- Job: carries a motor cartridge in front of a tool shank. Distances run from the holder's front face, z = 0, towards the shank.
- Shank: flat face at z = 102, with a centring recess 34 mm across and 4.3 deep. Six M3 screws on a 26.5 circle come from behind and reach z = 101.
- Cartridge: 27.995 mm across to z = 57, 27.8 to z = 71, then a 27 mm cap to z = 95. Its 31 mm collar is pressed on the front face.
- Clamp: four M3 screws at the corners of a 25.5 square, reaching 5.7 deep.
- Upward from the cartridge: a cable gland at z = 87, 16 across corners, seated 7 above the axis, and an air nipple at z = 74.5, seated 13 above it. The gland is tightened with a tubular spanner.
- Load: 49 N sideways, 41 mm ahead of the front face.
- Room: 48 mm across. Coolant and chips.
- 300 a year.

The holder has to keep the cartridge in line with the shank, so accuracy matters more than strength: 49 N at 143 mm is only 7.0 N m at the rear joint. I turn and bore it from 42CrMo4 as sold, which avoids distortion from hardening, and blacken it.

The 28 mm bore is honed for 73 mm. Behind that it is a plain 27.5 mm room, which clears the cap by 0.25 all round. The 34.02 mm spigot is pressed into the shank, and both it and the end faces are ground on a mandrel in the honed bore, so that they run true to it. It is 4 long in a 4.3 recess, so the screws pull the outer faces together.

The outside is 42 mm, which leaves about 1.5 mm outside the front M3 holes. Two flats, 36 across, still leave a 4 mm wall. The window is 20 wide and 30 long with round ends, so one end mill cuts it and a thin tubular spanner passes round the gland.

The part in CadQuery (millimetres):

```python
"""Holder."""

from math import radians, tan
import cadquery as cq

EDGE = 0.3  # outside edges are broken
PRESS = 0.02
SCREW_D, SCREW_PITCH = 3, 0.5
SCREW_TAPPED = 6.5
SCREW_DRILLED = 8
SPIGOT_D, SPIGOT_L = 34, 4  # centres the holder
SHANK_SCREWS_D, SHANK_SCREWS = 26.5, 6
HOLDER_D, HOLDER_FLATS, HOLDER_L = 42, 36, 102
MOTOR_D, MOTOR_SEAT_L, HOLDER_ROOM_D, HOLDER_ROOM_L = 28, 73, 27.5, 95.5
GLAND_AT = 87
WINDOW_W = 20
WINDOW_L = 30
WINDOW_FLOOR = 6
WINDOW_AT = GLAND_AT - (WINDOW_L - WINDOW_W) / 2
CLAMP_PITCH = 25.5

TOTAL_L = HOLDER_L + SPIGOT_L
HOLDER_OUT = [
    (HOLDER_D - 2 * EDGE, 0),
    (HOLDER_D, EDGE),
    (HOLDER_D, HOLDER_L - EDGE),
    (HOLDER_D - 2 * EDGE, HOLDER_L),
    (SPIGOT_D + PRESS, HOLDER_L),
    (SPIGOT_D + PRESS, TOTAL_L - EDGE),
    (SPIGOT_D + PRESS - 2 * EDGE, TOTAL_L),
]
HOLDER_IN = [
    (MOTOR_D + 0.4, 0),
    (MOTOR_D, 0.5),
    (MOTOR_D, MOTOR_SEAT_L),
    (HOLDER_ROOM_D, MOTOR_SEAT_L + 0.5),
    (HOLDER_ROOM_D, HOLDER_ROOM_L),
]


def turned(outline):
    """The solid between an outline of (diameter, z) and the axis."""
    points = [(0, outline[0][1]), *[(d / 2, z) for d, z in outline if d], (0, outline[-1][1])]
    return cq.Workplane("XZ").polyline(points).close().revolve(360, (0, 0, 0), (0, 1, 0))


def tapped(d, pitch, thread_depth, depth, angle=140):
    """A blind tapped hole along +z that ends in the drill's point."""
    drill = d - pitch
    point = drill / 2 * tan(radians(90 - angle / 2))
    return turned([(d, 0), (d, thread_depth), (drill, thread_depth), (drill, depth), (0, depth + point)])


screw_hole = tapped(SCREW_D, SCREW_PITCH, SCREW_TAPPED, SCREW_DRILLED)
clamp_hole = screw_hole.val()
shank_hole = screw_hole.rotate((0, 0, 0), (1, 0, 0), 180).val()

holder = turned(HOLDER_OUT).cut(turned(HOLDER_IN))

# flats
holder = holder.intersect(
    cq.Workplane("XY").box(HOLDER_FLATS, 2 * HOLDER_D, 2 * TOTAL_L + 10)
)

# window for gland and nipple
holder = holder.cut(
    cq.Workplane("XZ", origin=(0, WINDOW_FLOOR, WINDOW_AT))
    .slot2D(WINDOW_L, WINDOW_W, 90)
    .extrude(-HOLDER_D)
)

# clamp screws
holder = holder.cut(
    cq.Workplane("XY")
    .rarray(CLAMP_PITCH, CLAMP_PITCH, 2, 2)
    .eachpoint(lambda loc: clamp_hole.moved(loc), True)
)

# shank screws
holder = holder.cut(
    cq.Workplane("XY", origin=(0, 0, TOTAL_L))
    .polarArray(SHANK_SCREWS_D / 2, 0, 360, SHANK_SCREWS)
    .eachpoint(lambda loc: shank_hole.moved(loc), True)
)

result = holder
```
